For cleaning, a sample rack is drawn out of a vacuum chamber by its base plate, and it needs something to get hold of. The trays are out by then; the user has tweezers or a small hook. Datum is the middle of the base's front edge, on its upper face. Two M3 countersunk screws come up through the base, 28.5 mm to either side and 5 mm behind the edge, and reach 6 mm above it. The rack's side walls stand 42 mm to either side. Expect 5 N along the base and 10 N upward, as the rack is lifted over a sill. Oxygen plasma and up to 150 °C; no paint or plastic. 60 a year.

A low bridge does the job: two feet on the screws with a bar between them. I mill it from 6061, which stands the plasma bare, then tumble and wash it.

It is 64 mm long, 7 mm deep and 6 mm high. Each foot is 7 mm square with an M3 thread right through, so the screws use the full 6 mm and leave no blind hole to trap air. Between the feet a gap of 50 x 4 mm takes a hook or tweezers, under a bar 2 mm thick.

Lifting is the hard case. With 10 N in the middle of a simple 50 mm beam the moment is 125 N mm. On 7 x 2² / 6 = 4.7 mm³ that is 27 MPa, far below the alloy's yield. The two upper ends are rounded to 1 mm.

The model, in build123d:

```python
"""Rack pull, about the middle of its underside, which lies 5 mm behind the base's front edge."""

from build123d import *

RIGHT = (1, 0, 0)
BACK = (0, 1, 0)
UP = (0, 0, 1)
RISES = (Align.CENTER, Align.CENTER, Align.MIN)
CUT = Mode.SUBTRACT
SIDES = (-1, 1)
PULL, PULL_POST, PULL_BAR = (64, 7, 6), 7, 2


def at(point, way=UP, across=None):
    """A place whose z axis points along way and whose x axis points along across."""
    return Location(Plane(point, across or (BACK if abs(tuple(way)[0]) > 0.9 else RIGHT), way))


def boss(points, way, d, length, mode=Mode.ADD):
    with Locations(*[at(p, way) for p in points]):
        Cylinder(d / 2, length, align=RISES, mode=mode)


def drill(points, way, d, depth):
    boss(points, way, d, depth, CUT)


with BuildPart() as pull:
    Box(*PULL, align=RISES)
    fillet(pull.edges().filter_by(Axis.Y).group_by(Axis.Z)[-1], 1)
    Box(PULL[0] - 2 * PULL_POST, PULL[1], PULL[2] - PULL_BAR, align=RISES, mode=CUT)
    drill([(s * (PULL[0] - PULL_POST) / 2, 0, 0) for s in SIDES], UP, 3, PULL[2])

result = pull.part
```
